A laser head hangs beside a robot's wrist, and this arm links the two. Datum is the centre of the tool flange's face (ISO 9409-1-50-7-M6): a loose centring ring of 31.5 mm stands 4 mm out of it, seven M6 threads lie on a 50 mm circle, and a 6 mm dowel completes the circle on the side away from the head. The head's mounting plate stands upright 140 mm from the axis and is held to the arm by four M6 screws at ±12 and ±36 mm from the middle, 7 mm below the flange's face. A 12 mm thick rib underneath has M6 threads 54 and 84 mm out, and takes the plate's fifth screw in its end, 55 mm below the flange's face. The head weighs 10 kg, with its centre 200 mm from the axis; fast moves treble its weight. Spatter and cooling water reach the arm. Annual quantity: 200.

The load is 3 × 98 N × 0.2 m = 59 N m at the flange. A flat plate 100 mm wide and 14 thick carries it: even with the 11 mm counterbores taken out of its full depth, 2,900 mm³ remain, so the stress stays near 20 MPa.

The thickness comes from the end face. Four M6 threads enter it edge-on, 16 mm deep, and 14 mm leaves 4 mm of metal above and below each.

The top has a seat of 31.5 mm, 4 mm deep, for the centring ring, and a reamed hole for the dowel, so the head comes back to its place after a change. The rib's screws are sunk 7 mm and their heads lie below the surface. The two free corners behind the flange are cut off.

It is milled from 6061, as accurate features lie on the top and on one end. Bare 6061 stands splashes of water well enough.

The part in CadQuery (millimetres):

```python
"""Adapter."""

import math
import cadquery as cq

LEAD = 0.5  # lead-in of seats and spigots
DRILL_POINT = 140
FLANGE_RECESS = 31.5
ADAPTER_T = 14
ADAPTER_END = -140
PLATE_SCREWS = [(ADAPTER_END, y, -ADAPTER_T / 2) for y in (-36, -12, 12, 36)]
RIB_SCREWS = [(-54, 0), (-84, 0)]


def drilled(d, depth, core, deep):
    """A threaded or reamed hole down from the origin, with its drilled hole below."""
    point = core / 2 / math.tan(math.radians(DRILL_POINT / 2))
    return (
        cq.Workplane("XZ")
        .polyline([(0, 0), (d / 2, 0), (d / 2, -depth), (core / 2, -depth), (core / 2, -deep), (0, -deep - point)])
        .close()
        .revolve(360, (0, 0), (0, 1))
    )


part = (
    cq.Workplane("XY")
    .polyline([(ADAPTER_END, -50), (26, -50), (42, -32), (42, 32), (26, 50), (ADAPTER_END, 50)])
    .close()
    .extrude(-ADAPTER_T)
)

# centring seat
part = (
    part.faces(">Z").workplane(origin=(0, 0, 0))
    .circle(FLANGE_RECESS / 2).cutBlind(-4)
    .faces(">Z").edges("%CIRCLE").chamfer(LEAD)
)

# flange bolt holes
part = part.faces(">Z").workplane(origin=(0, 0, 0)).polarArray(25, 45, 270, 7).hole(6.6)

# rib screws
part = part.faces(">Z").workplane(origin=(0, 0, 0)).pushPoints(RIB_SCREWS).cboreHole(6.6, 11, 7)

# pin hole
part = part.cut(drilled(6, 8, 5.8, 9).translate((25, 0, 0)))

# head plate threads
thread = drilled(6, 16, 5, 19).rotate((0, 0, 0), (0, 1, 0), -90)
for p in PLATE_SCREWS:
    part = part.cut(thread.translate(p))

result = part
```
